Please design the sheet for a servo motor's rotor core. The core is two packs, each 25.5 mm long, on a 24.04 mm shaft with one straight key. The key is 4 mm wide and stands out to radius 13.5.

Each pack carries eight magnets, glued on at equal spacing. They cover 40° each, are 3.5 mm thick and have an inner radius of 21.34 mm. The magnets of one pack must sit 7.5° round from those of the other, to cancel cogging, and we want a single sheet for both.

The flux in the core is nearly steady. Inertia matters, so leave out steel where it does no work. The rotor turns at 5000 rpm and passes 13.5 N m at its peak. The packs are slid on and bonded. We need 816,000 sheets a year.

Because the flux barely changes, 0.5 mm M400-50A is thin enough, with a bonding varnish between sheets, which insulates them and, once baked on an arbor, glues them into a pack. 51 sheets make a pack. Everything is stamped to size in one die, so the packs need no machining.

The single sheet gets its 7.5° from the keyway, which lies 18.75° from the middle of a pole instead of midway between two. Turn one pack over on the same key and its poles land 7.5° round from the other's.

The outside is 42.6 mm, which leaves 0.04 mm for glue under each magnet. Eight ridges, 1.6 mm wide and 0.7 mm high, fill most of the 1.9 mm between magnets and space them without a jig.

Eight 4.5 mm holes at radius 17 save inertia. They lie under the middle of the poles, where the flux is least. The bore is 24.1 mm, to slide on and leave room for the bond.

The part in CadQuery (millimetres):

```python
"""Rotor lamination."""

import math
import cadquery as cq

TEETH = 12
POLES = 8
CORE_D = 42.6
CORE_HOLE = 4.5
CORE_HOLES_R = 17
PACK_SHEET_T = 0.5
SKEW = 180 / math.lcm(TEETH, POLES)  # between the packs: half a cogging period, which leaves 0.06 N m of 1.2
CORE_TURN = 180 / POLES - SKEW / 2  # from keyway to pole; the front pack is turned over on the same key, which gives the skew
RIDGE_W, RIDGE_H = 1.6, 0.7
SHEET_BORE = 24.1
CORE_KEYWAY_W = 4.1
CORE_KEYWAY_TO = 13.8

ridge = cq.Workplane("XY").rect(2 * RIDGE_H, RIDGE_W).extrude(PACK_SHEET_T).edges("|Z").fillet(0.3)

keyway = (
    cq.Workplane("XY")
    .rect(CORE_KEYWAY_TO, CORE_KEYWAY_W)
    .extrude(PACK_SHEET_T)
    .edges("|Z")
    .fillet(0.3)
    .translate((CORE_KEYWAY_TO / 2, 0, 0))
    .rotate((0, 0, 0), (0, 0, 1), -CORE_TURN)
)

sheet = (
    cq.Workplane("XY")
    .circle(CORE_D / 2)
    .circle(SHEET_BORE / 2)
    .polarArray(CORE_HOLES_R, 0, 360, POLES)  # under the poles, where the flux is least
    .circle(CORE_HOLE / 2)
    .extrude(PACK_SHEET_T)
    .polarArray(CORE_D / 2, 180 / POLES, 360, POLES)  # ridges that space the magnets
    .eachpoint(lambda loc: ridge.val().moved(loc), combine=True)
    .cut(keyway)
)

result = sheet
```
